This hub is the core of a rubber-tyred wheel that rolls along a curtain rod, with its motor standing still inside. z runs forward along the axle from the wheel's middle.

1. Tyre: silicone, 27 mm across and 25 long, moulded over the hub without bonding to it. The rod crosses at z 0 and presses with 72 N; the rubber there must be even and at least 2 mm thick. Torque 0.24 N m.
2. Zinc drive insert: flange 10 mm across with six 2.8 mm notches, z 11 to 12.5.
3. Ball bearing, 21 mm outside and 4 wide, flush with the rear end at z −12.5.
4. The motor's clamp inside is 18.5 mm across at its rear and narrows to 18.2 mm at z 1.8, then 14.6 × 12.6 mm with corners of 1.7 mm radius up to z 10.6.
5. Four disc magnets, 2 × 1 mm, sit in the front face, evenly spaced, 10.3 mm from the axis.
6. 100,000 a year.

Since silicone will not stick to it, the hub has to hold the tyre by shape. It is a bobbin of PA6-GF30, moulded round the zinc insert.

Flanges 24.7 mm across stand at both ends of a 22.6 mm waist, which leaves 2.2 mm of rubber under the rod. Four keys at each flange stop the tyre from turning. They carry 240 / 11.8 = 20 N between them, or 2.5 N each. They are 3.5 mm long and leave the middle 9.5 mm of the bed plain, so the tyre is even where the rod runs. Two slides form waist and keys.

The bore starts at 19.8 mm and narrows by its draft toward the web; it clears the motor's clamp by 0.6 mm. The wall under the waist is 1.4 mm or more.

At the rear, eight ribs grip the bearing by 0.03 mm and give way if the seat comes out tight. The front web is 1.5 mm thick and has four pockets, 1 mm deep, with chamfered mouths that hold the magnets' glue.

The model, in CadQuery:

```python
"""Wheel hub."""

import math
import cadquery as cq

RIB = 1.2
DRAFT = 0.6
SLIP = 0.1  # play round the bearing, on the radius, and round the magnets, on the diameter
WHEEL_L = 25
MAGNET_D, MAGNET_T, MAGNET_R = 2, 1, 10.3
MAGNETS = 4  # one count each 21 mm of rod
HUB_D, HUB_BORE, HUB_WEB = 24.7, 19.8, 1.5
WAIST_D, WAIST_Z, HUB_KEYS, HUB_KEY_L = 22.6, (-7, 9.5), 4, 3.5  # the tyre's bed between two flanges, and the keys at each of them
STUB_D = 5
STUB_END = 16.3
STAR_D, STAR_NOTCHES, STAR_NOTCH_D, STAR_LIP = 10, 6, 2.8, 0.3  # the stub's flange in the hub's web
BEARING_D = 21
BEARING_W = 4
CRUSH, CRUSH_D, CRUSH_RIBS = 0.03, 0.9, 8  # ribs that centre the bearing: their bite in the hub, width and number


def turned(corners):
    """A round piece about z from its half section, (radius, z)."""
    return cq.Workplane("XZ").polyline(corners).close().revolve(360, (0, 0, 0), (0, 1, 0))


def key(tip, root, span, draft):
    """A key on the +x side that spans z at its tip and widens by the draft toward its root."""
    length = span[1] - span[0]
    grow = 2 * (tip - root) * math.tan(math.radians(draft))
    return (
        cq.Workplane("YZ", origin=(root, 0, sum(span) / 2))
        .rect(RIB + grow, length + grow)
        .workplane(offset=tip - root)
        .rect(RIB, length)
        .loft(ruled=True)
    )


def stub_blank():
    """The journal, and a notched flange with a ridge round it, which locks in the hub's web."""
    r, star, end, web = STUB_D / 2, STAR_D / 2, WHEEL_L / 2, WHEEL_L / 2 - HUB_WEB
    blank = turned([
        (0, STUB_END), (r - 0.3, STUB_END), (r, STUB_END - 0.3), (r, end),
        (star - STAR_LIP, end), (star, end - HUB_WEB / 3), (star, web + HUB_WEB / 3),
        (star - STAR_LIP, web), (0, web),
    ])
    notches = (
        cq.Workplane("XY", origin=(0, 0, web))
        .polarArray(star, 180 / STAR_NOTCHES, 360, STAR_NOTCHES)
        .circle(STAR_NOTCH_D / 2)
        .extrude(HUB_WEB)
    )
    return blank.cut(notches)


def make_wheel_hub():
    """A bobbin: flanges and keys hold the tyre, which is thickest and even where the rod runs."""
    end, lean, (rear, front) = WHEEL_L / 2, WHEEL_L * math.tan(math.radians(DRAFT)), WAIST_Z
    r, waist, seat, bore, web = HUB_D / 2, WAIST_D / 2, BEARING_D / 2 + SLIP, HUB_BORE / 2, WHEEL_L / 2 - HUB_WEB
    hub = turned([
        (0, end), (r, end), (r, front + 0.4), (waist, front), (waist, rear), (r, rear - 0.4), (r, -end),
        (seat + 0.3, -end), (seat, 0.3 - end), (seat, BEARING_W - end), (bore, BEARING_W - end),
        (bore - lean, web), (0, web),
    ])

    # ribs round z, which flatten where the moulding comes out tight
    crush_ribs = (
        cq.Workplane("XY", origin=(0, 0, 0.5 - end))
        .polarArray((BEARING_D + CRUSH_D) / 2 - CRUSH, 180 / CRUSH_RIBS, 360, CRUSH_RIBS)
        .circle(CRUSH_D / 2)
        .extrude(BEARING_W - 0.5)
    )
    hub = hub.union(crush_ribs)

    for span in ((rear - 0.5, rear + HUB_KEY_L), (front - HUB_KEY_L, front + 0.5)):
        tyre_key = key(r - 0.1, waist - 0.2, span, 3)
        for k in range(HUB_KEYS):
            hub = hub.union(tyre_key.rotate((0, 0, 0), (0, 0, 1), k * 360 / HUB_KEYS))

    hub = hub.cut(stub_blank())

    pocket_r = (MAGNET_D + SLIP) / 2
    pocket = turned([
        (0, end - MAGNET_T), (pocket_r, end - MAGNET_T), (pocket_r, end - 0.15),
        (pocket_r + 0.15, end), (0, end),  # holds the glue
    ]).translate((MAGNET_R, 0, 0))
    for k in range(MAGNETS):
        hub = hub.cut(pocket.rotate((0, 0, 0), (0, 0, 1), k * 360 / MAGNETS))
    return hub


result = make_wheel_hub()
```
